This part joins a coaxial drone's 12 mm mast to its body, inside a 97 mm bore; we need 200 a year. With the mast as z and the servos' floor as z = 0, the mast's spacer bears at z = 17.5, its 19 mm nut at z = -3, and M3 locating screws enter at z = 14.5 from +x and +y. M3 body screws stand at radius 43.5 on the diagonals, clamping at z = 0 and -7.5. One 23 x 12 x 26 servo has its shaft along y at x = 18, z = 6, and lugs at y = -15.5 with M2 screws at x = -1.5 and 26.5; another is mirrored about x = y. Their 10 mm horns swing 29 degrees. Below hang 8 mm bobbins on a 30.5 square, M3 spacers at radius 38 on the axes and a 4 mm aerial, glued into the deck at (13.8, -42.6). Above are a radio and an M2 post at (-21, -23.8). Rotors lift 55 N, tilt the mast with 7.2 N m and shake it at 92 Hz.

The mast must stand stiffly on a thin plate that is crowded on both faces. I mill it from 6061-T6, so that the mast bore, servo posts and deck are one piece.

- Deck: 96 mm across and 3 mm thick, which leaves 0.5 mm all round in the bore.
- Tower: 18 mm square and 17.5 high. With the deck it gives the mast a reamed bore 20.5 mm long.
- Ribs: 4 wide and 4.5 deep, from a ring round the nut straight to the four body screws. Tilted away from one screw, the mast pulls it with 7.2 / 0.087 = 83 N, plus 14 N of lift. The ribs open into rings round the bobbins.
- Servo posts: 11.5 high. The inner ones merge with the tower, which stiffens them.
- Windows: two let the horns swing through the deck. Others pass the servo leads and let air reach the cases. Their corners are 3.5 or 4 mm in radius, so an ordinary cutter clears them.

The part in CadQuery (millimetres):

```python
"""Servo frame."""

from math import copysign, cos, radians, sin, sqrt
import cadquery as cq

DECK_Z = 274
SERVO_Z = 280
SWASH_Z = 313
LOWER_HUB_Z = 337
RIDGE_TURN = -72
CORNERS = (45, 135, 225, 315)
QUARTERS = (0, 90, 180, 270)
PITCH = {2: 0.4, 2.5: 0.45, 3: 0.5}
CLEAR = {2: 2.4, 2.5: 2.9, 3: 3.4}
SUNK = {2: 4.5, 2.5: 5.6, 3: 6.7}  # ISO 10642 head
GLUE_PLAY = 0.1
MAST_D = 12
NUT_D = 19
ROD_R = 28
STAY_R = 21
LINK_L = LOWER_HUB_Z - SWASH_Z  # pitch links, servo rods and the stay are all this long
STAY_FALL = 3  # the stay falls toward its post, so that the pitch links pass over it at full tilt
HORN_L = 10
SERVO_FACE = 9.5
SERVO_EAR = (6, 7.5)
SERVO_HOLES = (-19.5, 8.5)
SERVO_X = ROD_R - HORN_L
DECK_R, DECK_T, TOWER_W, TOWER_H, POST_H, POST_W = 48, 3, 18, 17.5, 11.5, 5
RIB_W, RIB_H, RIB_HUB_D, RIB_RING_D, RIB_BLEND = 4, 4.5, 25, 14, 2.2  # with the clamped mast they put the head's first mode near 140 Hz, over the blades' 92
TOWER_PIN_Z = 14.5
TIE_R = 43.5
TIE_LUG_D = 8.2
BOBBIN_D = 8
FLIGHT_HOLES = 30.5
POWER_HOLE_R = 38
RADIO_R = 30
RADIO_HOLES = 25
ANTENNA_R = 44.8
ANTENNA_D = 4


class Bore:
    def __init__(self, at, way, d, depth, kind="drill", sink=0):  # kind: drill, ream, tap, blind tap
        self.at, self.way, self.d, self.depth, self.kind, self.sink = at, way, d, depth, kind, sink


def polar(r, turn, z=None):
    xy = (r * cos(radians(turn)), r * sin(radians(turn)))
    return xy if z is None else (*xy, z)


def rod(at, way, d, length):
    return cq.Workplane(cq.Plane(at, normal=way)).circle(d / 2).extrude(length)


def drill(body, bores):
    """Holes by their mouths. Threads are plain at the major diameter; under a blind one the tap drill runs on three pitches."""
    for b in bores:
        body = body.cut(rod(b.at, b.way, b.d, b.depth))
        if b.kind == "blind tap":
            body = body.cut(rod(b.at, b.way, b.d - PITCH[b.d], b.depth + 3 * PITCH[b.d]))
        if b.sink:
            body = body.cut(cq.Workplane(obj=cq.Solid.makeCone(b.sink / 2, b.d / 2, (b.sink - b.d) / 2, cq.Vector(*b.at), cq.Vector(*b.way))))
    return body


def both_servos(x, y, *rest):
    """A point of the first servo's side, and its twin across the diagonal."""
    return [(x, y, *rest), (y, x, *rest)]


POST_Y, POST_SHIFT = -SERVO_FACE - SERVO_EAR[0], 0.5
POST_XS = [SERVO_X + x for x in SERVO_HOLES]
STAY_POST = (-STAY_R, -sqrt(LINK_L**2 - STAY_FALL**2))
LEAD_POINTS, LEAD_HOLE_D = both_servos(39, 13), 9
FLIGHT_POINTS = [(s * FLIGHT_HOLES / 2, t * FLIGHT_HOLES / 2) for s in (1, -1) for t in (1, -1)]
RADIO_POINTS = [tuple(a + b for a, b in zip(polar(RADIO_R, CORNERS[0]), polar(s * RADIO_HOLES / 2, CORNERS[1]))) for s in (1, -1)]
FRAME_BORE = Bore((0, 0, TOWER_H), (0, 0, -1), MAST_D, TOWER_H + DECK_T, "ream", MAST_D + 0.8)
DECK_HOLES = ([Bore(polar(TIE_R, turn, 0), (0, 0, -1), CLEAR[3], DECK_T + RIB_H) for turn in CORNERS]
              + [Bore((*p, 0), (0, 0, -1), CLEAR[3], DECK_T, sink=SUNK[3]) for p in FLIGHT_POINTS]
              + [Bore(polar(POWER_HOLE_R, turn, 0), (0, 0, -1), 3, DECK_T, "tap") for turn in QUARTERS]
              + [Bore((*p, 0), (0, 0, -1), 2, DECK_T, "tap") for p in RADIO_POINTS]
              + [Bore(polar(ANTENNA_R, RIDGE_TURN, 0), (0, 0, -1), ANTENNA_D + GLUE_PLAY, DECK_T)]
              + [Bore((*STAY_POST, POST_H), (0, 0, -1), 2, 4.5, "blind tap")])
FRAME_SIDE_HOLES = ([Bore(at, way, 2, 5.5, "blind tap" if x < 0 else "tap") for x in POST_XS
                     for at, way in zip(both_servos(x, POST_Y, SERVO_Z - DECK_Z), both_servos(0, 1, 0))]
                    + [Bore(at, way, 3, 4, "tap") for at, way in zip(both_servos(TOWER_W / 2, 0, TOWER_PIN_Z), both_servos(-1, 0, 0))])
WINDOWS = [
    (both_servos(ROD_R - 3.5, -0.5), both_servos(17, 15), 3.5),  # the horn swings through
    (both_servos(38.5, -15), both_servos(9, 14), 4),  # a servo's lead
    (both_servos(-10.5, -33), both_servos(12, 19), 4),
    (both_servos(12.5, -31), both_servos(17, 15), 4),  # air to a servo's case
]


def rounded_block(x, y, size, r, z, height):
    return cq.Workplane("XY", origin=(x, y, z)).rect(*size).extrude(height).edges("|Z").fillet(r)


deck = cq.Workplane("XY").circle(DECK_R).extrude(-DECK_T)
for centres, sizes, r in WINDOWS:
    for (x, y), size in zip(centres, sizes):
        deck = deck.cut(rounded_block(x, y, size, r, -DECK_T, DECK_T))
deck = deck.cut(cq.Workplane("XY").pushPoints(LEAD_POINTS).circle(LEAD_HOLE_D / 2).extrude(-DECK_T))  # the radio's leads

# from the tower to the tie screws, round the mast's nut and the bobbins
RIB_TOP = (0, 0, -DECK_T)
ribs = cq.Workplane("XY", origin=RIB_TOP).circle(RIB_HUB_D / 2).extrude(-RIB_H)
for turn in CORNERS[:2]:
    ribs = ribs.union(
        cq.Workplane("XY", origin=RIB_TOP).transformed(rotate=(0, 0, turn)).rect(2 * TIE_R, RIB_W).extrude(-RIB_H)
    )
ribs = (
    ribs
    .union(cq.Workplane("XY", origin=RIB_TOP).pushPoints(FLIGHT_POINTS).circle(RIB_RING_D / 2).extrude(-RIB_H))
    .union(cq.Workplane("XY", origin=RIB_TOP).polarArray(TIE_R, CORNERS[0], 360, 4).circle(TIE_LUG_D / 2).extrude(-RIB_H))
    .faces(">Z").wires().toPending()
    .offset2D(RIB_BLEND)
    .offset2D(-RIB_BLEND)
    .extrude(-RIB_H, combine=False)
    .cut(
        cq.Workplane("XY", origin=RIB_TOP)
        .circle(NUT_D / 2 + 0.25)
        .pushPoints(FLIGHT_POINTS).circle(BOBBIN_D / 2 + 0.8)
        .extrude(-RIB_H)
    )
)

tower = rounded_block(0, 0, (TOWER_W, TOWER_W), 2, 0, TOWER_H)

posts = rounded_block(0, 0, (TOWER_W, TOWER_W), 2, 0, POST_H)
for x, length in zip(POST_XS, (8, 5.5)):
    for centre, size in zip(both_servos(x + copysign(POST_SHIFT, x), POST_Y + length / 2), both_servos(POST_W, length)):
        posts = posts.union(cq.Workplane("XY", origin=(*centre, 0)).rect(*size).extrude(POST_H))
post_roots = [cq.Vector(*p) for s in (1, -1)
              for p in both_servos(POST_XS[0] - POST_SHIFT + s * POST_W / 2, -TOWER_W / 2, POST_H / 2)]
posts = (
    posts.edges("|Z")
    .filter(lambda e: any((e.Center() - p).Length < 0.01 for p in post_roots))
    .fillet(1.6)
    .union(cq.Workplane("XY").moveTo(*STAY_POST).circle(3.5).extrude(POST_H))
)

frame = deck.union(ribs).union(tower).union(posts)
frame = drill(frame, [FRAME_BORE, *DECK_HOLES, *FRAME_SIDE_HOLES])

result = frame
```
